Please design the gear-driven rotor of a Roots vacuum booster, 200 a year. It runs at 2,930 rpm beside a two-lobed partner of the same profile, in the opposite direction and a quarter turn apart, on axes 168 mm apart.

The chamber has a 260.6 mm bore and is 504 mm long. Running gaps are 0.3 mm at the tips and 0.4 mm between lobes. The end gap is 0.15 mm at the gear end, where the rotor is located. The other end must let the rotor run 100 K hotter than the casing.

From each lobe end outward come sleeves of 56.03 mm bore up to 50 mm, a bearing 55 mm in bore and 33.3 wide, and a hub 49 long with 50 mm bore. The hub has a 14 x 9 x 36 key and is clamped by an M16 screw.

Loads are 40 mbar across the lobes and up to 36 N·m through the gear hub. The gas is dry and under vacuum; no paint or zinc.

Lobes and shafts are one ductile iron casting, so no joint between them can upset the timing. It is turned and profile milled, then ground between centres. The centre seats open at 60°, 4.3 mm deep from the 21 mm mouth to the 16 mm thread, so a standard 60° centre bears on the whole cone. In a 90° seat it would bear only on the edge of the thread.

The lobes are 260 mm across and 503.2 long. That length leaves 0.65 mm at the free end. At 100 K the rotor grows 553 x 11.2e-6 x 100 = 0.62 mm from its locating bearing. The tips grow 130 x 11.2e-6 x 100 = 0.15 mm, half their gap.

Tip arcs of 46 mm radius and waist arcs of 46.4 are joined by involutes, which keeps the lobes 0.4 mm apart as they roll past each other.

A 64 mm hole runs through each lobe. The two remove 2 x 3,217 mm² x 503 mm = 3.2 L, about 23 kg, and leave 14 mm at the tips. They are open at both ends, so they trap no air.

Both shafts are alike. They step down from 56 to 55 to 50 mm, so each piece slides freely over the seats outside its own.

The part in OpenSCAD (millimetres):

```openscad
// Driven rotor, its axis on z and the middle of its lobes at z = 0.

$fn = 96;
EPS = 0.01;

CENTRES = 168;
HALF_C = CENTRES / 2;
AXES = [[-HALF_C, 0], [HALF_C, 0]];
CASING_L = 504;
TAP_16 = [32, 38];  // depths of thread and drill
ROTOR_D = 260;
LOBE_GAP = 0.4;
LOBE_CORE_D = 64;
// the free end has room for rotors 105 K warmer than the casing
FIXED_GAP = 0.15;
FREE_GAP = 0.65;
ROTOR_L = CASING_L - FIXED_GAP - FREE_GAP;
BEARING_BORE = 55;
K5 = 0.01;  // journals lie in the middle of ISO k5
HUB_BORE = 50;
SNUG = 0.01;
SLEEVE_SEAT_D = 56;
JOURNAL_D = BEARING_BORE + K5;
HUB_SEAT_D = HUB_BORE - SNUG;
CENTRE_D = 21;
CENTRE_ANGLE = 60;  // fits a standard centre for grinding
CENTRE_H = 5;  // the cone meets the thread 4.3 deep and ends inside it
SHOULDER = 50;
BEARING_W = 33.3;
HUB_AT = SHOULDER + BEARING_W;
HUB_L = 49;
SHAFT_END = HUB_AT + HUB_L - 2;
KEY_W = 14;
KEY_H = 9;
KEY_L = 36;
KEY_SINK = 5.5;
KEY_AT = HUB_AT + 24;

function polar(r, angle, about = [0, 0]) = about + r * [cos(angle), sin(angle)];

// A solid of revolution about z, from [diameter, z] corners.
module turned(profile) {
    rotate_extrude()
        polygon([for (c = profile) [c[0] / 2, c[1]]]);
}

// A tapped hole over its core drill, from z = 0 down.
module tapped(d, pitch, depths) {
    thread = depths[0];
    depth = depths[1];
    core = d - pitch;
    turned([
        [0, EPS], [0, -depth - 0.3 * core], [core, -depth],
        [core, -thread], [d, -thread], [d, EPS]
    ]);
}

// Two lobes: round tips and waists on the pitch circle, joined by involutes, each half a lobe gap under size.
module lobe_outline() {
    tip = ROTOR_D / 2 - HALF_C;
    waist = ROTOR_D / 2 - HALF_C + LOBE_GAP;
    base = 2 * (tip + waist) / PI;
    lean = acos(base / HALF_C);
    string = sqrt(HALF_C * HALF_C - base * base) + tip;
    steps = 24;
    arc_step = (90 - lean) / steps;

    quarter = concat(
        [for (i = [0:steps]) polar(tip, i * arc_step, [HALF_C, 0])],
        [for (a = [1:89])
            polar(string - base * a * PI / 180, a - lean + 90, polar(base, a - lean))],
        [for (i = [steps:-1:0]) polar(waist, -90 + i * arc_step, [0, HALF_C])]
    );
    last = len(quarter) - 1;

    polygon(concat(
        quarter,
        [for (i = [last - 1:-1:0]) [-quarter[i][0], quarter[i][1]]],
        [for (i = [1:last]) [-quarter[i][0], -quarter[i][1]]],
        [for (i = [last - 1:-1:1]) [quarter[i][0], -quarter[i][1]]]
    ));
}

JOURNAL = [
    [SLEEVE_SEAT_D, 0], [SLEEVE_SEAT_D, SHOULDER - 2],
    [JOURNAL_D, SHOULDER - 1], [JOURNAL_D, HUB_AT - 2]
];
SHAFT = concat(JOURNAL, [
    [JOURNAL_D - 2, HUB_AT - 1], [HUB_SEAT_D, HUB_AT - 1],
    [HUB_SEAT_D, SHAFT_END - 1], [HUB_SEAT_D - 2, SHAFT_END]
]);

module make_key(width, height, length) {
    linear_extrude(height)
        hull()
            for (side = [-1, 1])
                translate([side * (length - width) / 2, 0])
                    circle(d = width);
}

// Shaft from the lobe's face at z = 0 up, sunk into the lobe by EPS.
module short_end() {
    difference() {
        turned(concat([[0, -EPS], [SLEEVE_SEAT_D, -EPS]], SHAFT, [[0, SHAFT_END]]));
        translate([0, 0, SHAFT_END]) {
            tapped(16, 2, TAP_16);
            turned([
                [0, -CENTRE_H],
                [CENTRE_D - 2 * CENTRE_H * tan(CENTRE_ANGLE / 2), -CENTRE_H],
                [CENTRE_D, 0],
                [CENTRE_D, EPS], [0, EPS]
            ]);
        }
        translate([HUB_BORE / 2 - KEY_SINK, 0, KEY_AT])
            rotate([0, 90, 0])
                make_key(KEY_W, KEY_H, KEY_L);
    }
}

union() {
    difference() {
        linear_extrude(ROTOR_L, center = true)
            lobe_outline();
        for (axis = AXES)
            translate(axis)
                cylinder(d = LOBE_CORE_D, h = ROTOR_L + 2 * EPS, center = true);
    }
    for (turn = [0, 180])
        rotate([turn, 0, 0])
            translate([0, 0, ROTOR_L / 2])
                short_end();
}
```
